A toy robot's right thigh is a shell in two halves, and this inner one locks the hip block and the knee drum against the outer half and covers two 0.9 mm motor wires. Below the hip axis and from the thigh's middle plane, the hip's tenon is 13.2 mm fore and aft and 11.2 mm wide, with a wider flange at 14.15 to 16 mm; the drum, 27.8 mm across and 20.2 mm wide, turns with the thigh at 54 mm between boot cheeks 23.6 mm across, and its tongue, 21 mm long, lies 0.8 to 3.2 mm inside this half at 33 to 43 mm. The outer half offers 2.4 mm pins at 21 mm (14.5 mm ahead and 8 mm behind) and, through the tongue, at 36 mm (7.5 mm each way), and a screw boss at 29 mm, 0.5 mm ahead; the knee must pass on 0.54 N m, and 60,000 are needed a year.

The knee's torque leaves the drum through its tongue. Two pins 15 mm apart take it with 540 / 15 = 36 N each, if the cement did nothing. They must be held at both ends, so this half has two posts that stand against the tongue, 3.2 mm in from the parting, with sockets for the pin tips. Ribs stiffen both posts. Two more sockets, at the parting, line up the shells.

The shell is ABS, moulded 1.6 mm thick, and pulls straight off its core. At the top, an opening fits round the hip's tenon, and the roof left beside it sits over the tenon's flange, so the leg can't pull off. At the bottom, the wall is cut away round the drum with 0.3 mm to spare and round the boot's cheek, with a hollow behind the knee.

The one screw enters here through a sunk tube, since the inner side of the leg is seen least. The front is flat, with a raised strip.

The model, in build123d:

```python
"""Right thigh inner, laid on its parting. From the hip axis in the thigh's middle plane, x (u) runs backward, y (v) up the thigh and z (h) inward, to the other leg."""

import math
from bisect import bisect
from functools import cache
from itertools import accumulate
from build123d import *

THIGH = 54
WALL = 1.6
FIN = 0.95
DRAFT = 0.7
TAPER = math.tan(math.radians(DRAFT))
DEEP = 34  # beyond any crest
PILOT_D, CLEAR_D, SINK_D, BOSS_D, TUBE_D = 1.8, 2.6, 5, 4.8, 7.2
SPIGOT_D, SPIGOT_H, SEAT_H = 4.2, 1, 2.6  # a boss nests in its tube; the head bears SEAT_H from the joint
DOWEL_D, DOWEL_H, DOWEL_POST_D, CROSS_D = 2.4, 2, 4.6, 6.2
CORE_REACH = 20.6  # of the pin that cores a boss
THIGH_TOP = -12.4
THIGH_ROWS = (
    (-54, -16.6, 11, 10.6, 0.6, 0.6, -3), (-50, -19.4, 12.5, 13, 0.56, 0.66, -3), (-45, -21.2, 13, 14, 0.54, 0.7, -3), (-38, -21.8, 13, 14.2, 0.54, 0.7, -3),
    (-17.5, -21.8, 13, 14.3, 0.54, 0.7, -3), (-16.5, -21.4, 12.8, 14, 0.54, 0.7, -3), (THIGH_TOP, -16.5, 10.5, 10.4, 0.62, 0.7, -2))
TENON_W = 5.6
TENON_D = 6.6
THIGH_FRONT, THIGH_SCREW = -19.6, (-0.5, -29)
THIGH_DOWELS = ((-14.5, -21), (8, -21))
TONGUE_HOLES = ((-7.5, 18), (7.5, 18))  # above the knee
DRUM_R = 13.9
CHEEK_R = 11.8
CHEEK_IN = 10.3
KNEE_WEB = (-3.2, -0.8)
COLUMNS = 9


def polar(r, degrees, centre=(0, 0)):
    return centre[0] + r * math.cos(math.radians(degrees)), centre[1] + r * math.sin(math.radians(degrees))


def apart(a, b):
    return math.hypot(b[0] - a[0], max(abs(q - p) for p, q in zip(a[1:4], b[1:4])))


def traced(rows):
    """Close rows on curves that pass through the given ones and never overshoot them."""
    steps = [apart(a, b) for a, b in zip(rows, rows[1:])]
    rates = [[(q - p) / h for p, q in zip(a, b)] for a, b, h in zip(rows, rows[1:], steps)]
    slopes = [rates[0], *([2 * p * q / (p + q) if p * q > 0 else 0 for p, q in zip(a, b)] for a, b in zip(rates, rates[1:])), rates[-1]]
    out = []
    for k, h in enumerate(steps):
        count = math.ceil(h / 0.25)
        for t in (i / count for i in range(count)):
            out.append([(1 + 2 * t) * (1 - t) ** 2 * a + t * (1 - t) ** 2 * h * p + t * t * (3 - 2 * t) * b + t * t * (t - 1) * h * q
                        for a, b, p, q in zip(rows[k], rows[k + 1], slopes[k], slopes[k + 1])])
    return [*out, list(rows[-1])]


def between(rows, keys, key):
    k = min(max(bisect(keys, key), 1), len(keys) - 1)
    t = (key - keys[k - 1]) / (keys[k] - keys[k - 1])
    return [p + t * (q - p) for p, q in zip(rows[k - 1], rows[k])]


def sunk(rows, wall):
    """The rows of the face that lies one wall further in."""
    keys, out = [r[0] for r in rows], []
    for key in keys:
        v = keys[0] + wall + (key - keys[0]) * (1 - 2 * wall / (keys[-1] - keys[0]))
        near = [(between(rows, keys, v + wall * math.sin(a)), wall * math.cos(a)) for a in (k * math.pi / 24 for k in range(-12, 13))]
        row = between(rows, keys, v)
        for c in (0, COLUMNS):
            row[c + 1] = max(r[c + 1] + d for r, d in near)
            row[c + 2], row[c + 3] = (min(r[c + i] - d for r, d in near) for i in (2, 3))
        out.append(row)
    return out


def arch(row, low=0.0, tilt=0.0, lean=1.0, way=1):
    """One half of a section, from u to u over the crest. Its flanks lean in for draft, and an end section tilts for the same reason."""
    v, u0, u1, high, k0, k1, crest, flat, crease = row
    spot = lambda u, h: (u, v + tilt * h, way * h)
    edges = []
    for u, top, k in ((u0, crest - flat, k0), (u1, crest + flat, k1)):
        rise, run = k * (high - low), top - u
        slant = math.copysign(min(lean * 0.02 * rise, 0.3 * abs(run)), run)
        edges.append(Edge.make_bezier(spot(u, low), spot(u + slant, low + rise), spot(top - k * run, high - crease * k * abs(run)), spot(top, high)))
    return edges + ([Edge.make_line(spot(crest - flat, high), spot(crest + flat, high))] if flat else [])


@cache
def skin(rows, wall=0.0, half="front", back=None, step=3.5):
    """A smooth body through the rows: its "front" or "back" half, reaching a little past the parting, or the "whole". With a wall, the room inside."""
    rows = traced([(*a, 0, 0)[:COLUMNS] + (*b, 0, 0)[:COLUMNS] for a, b in zip(rows, back or rows)])
    rows = sunk(rows, wall) if wall else rows
    run = [0, *accumulate(apart(a, b) for a, b in zip(rows, rows[1:]))]
    count = max(round(run[-1] / step), 5)
    rows = [between(rows, run, run[-1] * k / count) for k in range(count + 1)]
    wires = []
    for k, row in enumerate(rows):
        a, b = rows[max(k - 1, 0)], rows[min(k + 1, count)]
        lean, tilt, low = min(apart(a, b) / (b[0] - a[0]), 3), TAPER * (1 - 2 * k / count) ** 3, -0.3 - wall / 4
        if half == "whole":
            wires.append(Wire(arch(row[:COLUMNS], 0, 0, lean) + arch([row[0], *row[COLUMNS + 1:]], 0, 0, lean, -1)))
        else:
            edges = arch(row[:COLUMNS] if half == "front" else [row[0], *row[COLUMNS + 1:]], low, tilt, lean)
            wires.append(Wire([*edges, Edge.make_line(edges[1] @ 0, edges[0] @ 0)]))
    return Solid.make_loft(wires)


def post(at, d, h0=-1.0, h1=DEEP, grow=1):
    """A boss or core pin, d across at h0, with draft toward h1."""
    wide = d / 2 + grow * TAPER * abs(h1 - h0)
    return Solid.make_cone(d / 2, wide, abs(h1 - h0), Plane((*at, h0), x_dir=(0.6, 0.8, 0), z_dir=(0, 0, h1 - h0)))


def rod(at, d, h0, h1):
    return Solid.make_cylinder(d / 2, h1 - h0, Plane((*at, h0), x_dir=(0.6, 0.8, 0)))


def prism(points, h0=-1.0, h1=DEEP, grow=1.0):
    """A polygon, counter-clockwise, at its size at h0, with draft toward h1."""
    wire = lambda corners, h: Wire.make_polygon([(*p, h) for p in corners])
    return Solid.make_loft([wire(points, h0), wire(widened(points, grow * TAPER * abs(h1 - h0)), h1)], ruled=True)


def widened(points, by):
    out = []
    for a, b, c in zip([points[-1], *points], points, [*points[1:], points[0]]):
        n, m = (Vector(q[1] - p[1], p[0] - q[0]).normalized() for p, q in ((a, b), (b, c)))
        out.append(tuple(Vector(b) + (n + m) * (by / (1 + n.dot(m))))[:2])
    return out


def rib(u0, u1, v0, v1, h0=-1.0, h1=DEEP, grow=1.0):
    (u0, u1), (v0, v1) = sorted((u0, u1)), sorted((v0, v1))
    return prism([(u0, v0), (u1, v0), (u1, v1), (u0, v1)], h0, h1, grow)


def rounded(u0, u1, v0, v1, h, low, high=None):
    """A rectangle at height h, with the radius low at its lower corners and high at its upper ones."""
    edges, high = [], high or low
    for u, v, r, a in ((u1 - low, v0 + low, low, -90), (u1 - high, v1 - high, high, 0), (u0 + high, v1 - high, high, 90), (u0 + low, v0 + low, low, 180)):
        edges.append(Edge.make_three_point_arc(*((*polar(r, a + t, (u, v)), h) for t in (0, 45, 90))))
    lines = [Edge.make_line(a @ 1, b @ 0) for a, b in zip(edges, [*edges[1:], edges[0]]) if (a @ 1 - b @ 0).length > 1e-6]
    return Wire(edges + lines)


def tiers(*wires):
    return Solid.make_loft(wires, ruled=True)


def pad(at, wide, long, h0, h1, r=None, slope=TAPER):
    """A rounded block, or without r a stadium, at its size at h0, narrowing toward h1."""
    r = r or min(wide, long) / 2
    tier = lambda h, less: rounded(at[0] - wide / 2 + less, at[0] + wide / 2 - less, at[1] - long / 2 + less, at[1] + long / 2 - less, h, r - less)
    return tiers(tier(h0, 0), tier(h1, slope * abs(h1 - h0)))


def turned(*profile, at=(0, 0)):
    """A body of revolution about z through the points (r, z)."""
    return Pos(*at) * Rot(0, 0, 200) * Solid.revolve(Face(Wire.make_polygon([(r, 0, z) for r, z in profile])), 360, Axis.Z)


def hollowed(outer, room, inner, proud=()):
    """A half shell: the outer body less its room, where the inner features stay standing, cut off at the parting. Proud features reach past it."""
    with BuildPart(mode=Mode.PRIVATE) as shell:
        add(outer)
        add(room.cut(*inner, *proud), mode=Mode.SUBTRACT)
        Box(400, 400, DEEP, align=(Align.CENTER, Align.CENTER, Align.MAX), mode=Mode.SUBTRACT)
        for feature in proud:
            if feature.bounding_box().min.Z < 0:
                add(feature.split(Plane.XY.offset(0.2), Keep.BOTTOM))
    return shell.part


def screw_posts(spots, screwed, ties=()):
    """Tubes in the half that the screws enter, bosses in the other. ties: toward which wall the first ones are joined."""
    d = TUBE_D if screwed else BOSS_D
    return [*(post(at, d) for at in spots), *(tie(at, toward, d - 1.2 if screwed else FIN) for at, toward in zip(spots, ties))]


def cross(at, d, h0=-1.0):
    """A post of two crossed fins, which draws no sink mark into the wall that it stands on."""
    arm = (Vector(FIN, -FIN) / 2, Vector(d, -FIN) / 2, Vector(d, FIN) / 2)
    return Pos(*at) * prism([tuple(p.rotate(Axis.Z, a))[:2] for a in (45, 135, 225, 315) for p in arm], h0, DEEP, 0.75)


def cross_pin(at, wide, d, seat, long=DOWEL_H):
    """Such a post, stepped down at its seat to a locating pin."""
    r, tip = d / 2, seat - long
    return cross(at, wide, tip) & turned((0, tip - 0.3), (r - 0.6, tip - 0.3), (r, tip + 0.3), (r, seat), (wide, seat), (wide, DEEP + 1), (0, DEEP + 1), at=at)


def ceiling(room, at):
    """Where a core pin ends: at the wall's level."""
    return max(point.Z for point, _ in room.find_intersection_points(Axis((*at, 0), (0, 0, 1)))) - 0.2


def pilot(at, mouth, end):
    """The drafted hole for a thread-forming screw."""
    return post(at, PILOT_D + 0.1, mouth - 0.1, min(end, mouth + CORE_REACH), -0.75)


def tie(at, toward, wide=FIN, h0=-1.0):
    """A rib that stiffens a post, or joins it to the wall beside it."""
    return Pos(*at) * Rot(0, 0, toward) * rib(0, 8, -wide / 2, wide / 2, h0, grow=0.75)


def sink(at, seat=SEAT_H):
    return post(at, SINK_D, seat, DEEP + 6)


def screw_joints(spots, screwed, room=None):
    """Finishes the posts of the piece being built: recess, clearance hole and sink, or spigot and a pilot hole down to the wall."""
    if screwed:
        add([hole for at in spots for hole in (rod(at, SPIGOT_D + 0.2, -1, SPIGOT_H), rod(at, CLEAR_D, 0, SEAT_H + 1), sink(at))], mode=Mode.SUBTRACT)
    else:
        add([turned((0, -SPIGOT_H), (SPIGOT_D / 2 - 0.3, -SPIGOT_H), (SPIGOT_D / 2, 0.3 - SPIGOT_H), (SPIGOT_D / 2, 0.2), (0, 0.2), at=at) for at in spots])
        add([pilot(at, -SPIGOT_H, ceiling(room, at)) for at in spots], mode=Mode.SUBTRACT)


def dowel_holes(spots, room, face=0.0):
    return [post(at, DOWEL_D + 0.15, face - 0.1, ceiling(room, at), -0.75) for at in spots]


def thigh_body(wall=0.0):
    facets = widened([(-30, -70), (THIGH_FRONT, -70), (THIGH_FRONT, -17.8), (-8, -7.4), (-30, -7.4)], wall - 0.03)
    return skin(THIGH_ROWS, wall, step=2).cut(prism(facets, -2, 16, 1.5))


def thigh_openings(more=0.0):
    knee = (0, -THIGH)
    hollow = [(3, -THIGH - 4), (20, -THIGH - 4), (20, -THIGH + 12), (3, -THIGH + 5)]  # of the knee
    return [post(knee, 2 * (DRUM_R + 0.3 + more), CHEEK_IN + more, -2), post(knee, 2 * (CHEEK_R + 0.3 + more), 20, -2), prism(widened(hollow, more), 20, -2),
            rib(-TENON_D - 0.1 - more, TENON_D + 0.1 + more, THIGH_TOP - 3, 0, TENON_W + 0.15 + more, -2)]


def thigh_half(screwed):
    holders, room, (low, high) = [(u, v - THIGH) for u, v in TONGUE_HOLES], thigh_body(WALL), KNEE_WEB
    with BuildPart() as thigh:
        sockets = [*(post(at, DOWEL_POST_D, 0) for at in THIGH_DOWELS), *(post(at, DOWEL_POST_D, -low) for at in holders), *(tie(at, 90, h0=0.3 - low) for at in holders)]
        pins = [*(cross_pin(at, DOWEL_POST_D, DOWEL_D, 0) for at in THIGH_DOWELS), *(cross_pin(at, CROSS_D, DOWEL_D, high, high - low + DOWEL_H) for at in holders)]
        add(hollowed(thigh_body(), room, screw_posts([THIGH_SCREW], screwed), sockets if screwed else pins))
        add((Pos(0, -34) * Rot(0, -90, 0) * pad((0, 0), 5.2, 18.4, -THIGH_FRONT - 0.5, -THIGH_FRONT + 0.7, slope=0.3)).split(Plane.XY))  # the raised strip
        add(thigh_openings(), mode=Mode.SUBTRACT)
        screw_joints([THIGH_SCREW], screwed, room)
        if screwed:
            add(dowel_holes(THIGH_DOWELS, room) + dowel_holes(holders, room, -low), mode=Mode.SUBTRACT)
    return thigh.part


@cache
def make_right_thigh_inner():
    return thigh_half(True)


result = make_right_thigh_inner()
```
